- Guides a cargo box in and out of an aircraft's nose, and keeps it from lifting off.
- Datum: the aircraft's centre line and the top of the cargo floor.
- Box shoe: it slides on a surface 15 mm above the floor. Its hook reaches under that surface, between 8 and 11.7 mm above the floor and from 48 to 64 mm off the centre line; its neck ends at 53.7 mm.
- Floor: 1.5 mm sheet with 5.5 mm holes, over M5 threads in 12 mm cleats on the keels, 84.5 mm off the centre line, at stations 320, 742 and 1,164.
- Box and cargo weigh 64.5 kg; 3 g in flight. Drawn out 580 mm, the box's weight hangs 27 mm ahead of station 302, and its shoes still reach aft to station 565.
- Rain comes in when the hatch is open.
- One rail on each side, 48 a year.

The shoe needs a lip to run on and to hook under, the same over the whole length. That is a job for an extrusion. The section is a Z, 3 mm thick: a foot on the floor, an upright web, and a lip at 15 mm that reaches inboard to 54 mm. The hook has 0.3 mm of play under it. A die also gives square inside corners, where a folded strip would have radii in the hook's way.

The 27.5 mm foot points outboard, so its screws stay clear of the shoe. In flight the shoe presses the lip down close to the web. With the box drawn out, the two hooks together pull up with only about 65 N.

6063 extrudes easily and is strong enough here; anodising gives it a hard running surface. Each rail is 880 mm long. Its three 5.5 mm holes lie alike from both ends, so one piece, turned round, serves both sides.

The model, in build123d:

```python
"""Rail."""

from functools import cache
from build123d import *

KEEL_X = 70
KEEL_T = 4
RAIL_X, RAIL_L, RAIL_T, RAIL_H, RAIL_SCREWS, CLEAT = 66, 880, 3, 15, (320, 742, 1164), (25, 30, 12)
RAIL_SCREW_X = KEEL_X + KEEL_T / 2 + CLEAT[0] / 2
Z = Vector(0, 0, 1)
CUT = Mode.SUBTRACT


def rod(at, direction, d, length):
    return Solid.make_cylinder(d / 2, length, Plane(Vector(at), z_dir=Vector(direction)))


def arcs(points):
    """A chain of arcs through an odd number of points."""
    return [Edge.make_three_point_arc(*points[i:i + 3]) for i in range(0, len(points) - 2, 2)]


def closed(*runs):
    """The face inside runs of points: arcs within a run, straight lines from each run to the next."""
    runs = [[Vector(p) for p in run] for run in runs]
    edges = []
    for run, following in zip(runs, runs[1:] + runs[:1]):
        edges += arcs(run)
        if (run[-1] - following[0]).length > 1e-6:
            edges.append(Edge.make_line(run[-1], following[0]))
    face = Face(Wire(edges))
    return face if face.normal_at().Z > 0 else -face


def polygon(*points):
    return closed(*([p] for p in points))


def rail_section():
    foot, web = RAIL_SCREW_X - RAIL_X + 9, RAIL_T
    return [(0, 0), (foot, 0), (foot, web), (web, web), (web, RAIL_H), (-12, RAIL_H), (-12, RAIL_H - web), (0, RAIL_H - web)]


@cache
def make_rail():
    """Its holes lie alike from both ends, so that it serves both sides.
    As it lies to port, X runs outboard from 66 mm off the centre line, Y aft from station 742, and Z up from the floor."""
    with BuildPart() as rail:
        with BuildSketch(Plane.XZ):
            add(polygon(*rail_section()))
        extrude(amount=RAIL_L / 2, both=True)
        add([rod((RAIL_SCREW_X - RAIL_X, y - RAIL_SCREWS[1], 0), Z, 5.5, RAIL_T) for y in RAIL_SCREWS], mode=CUT)
    return rail.part


result = make_rail()
```
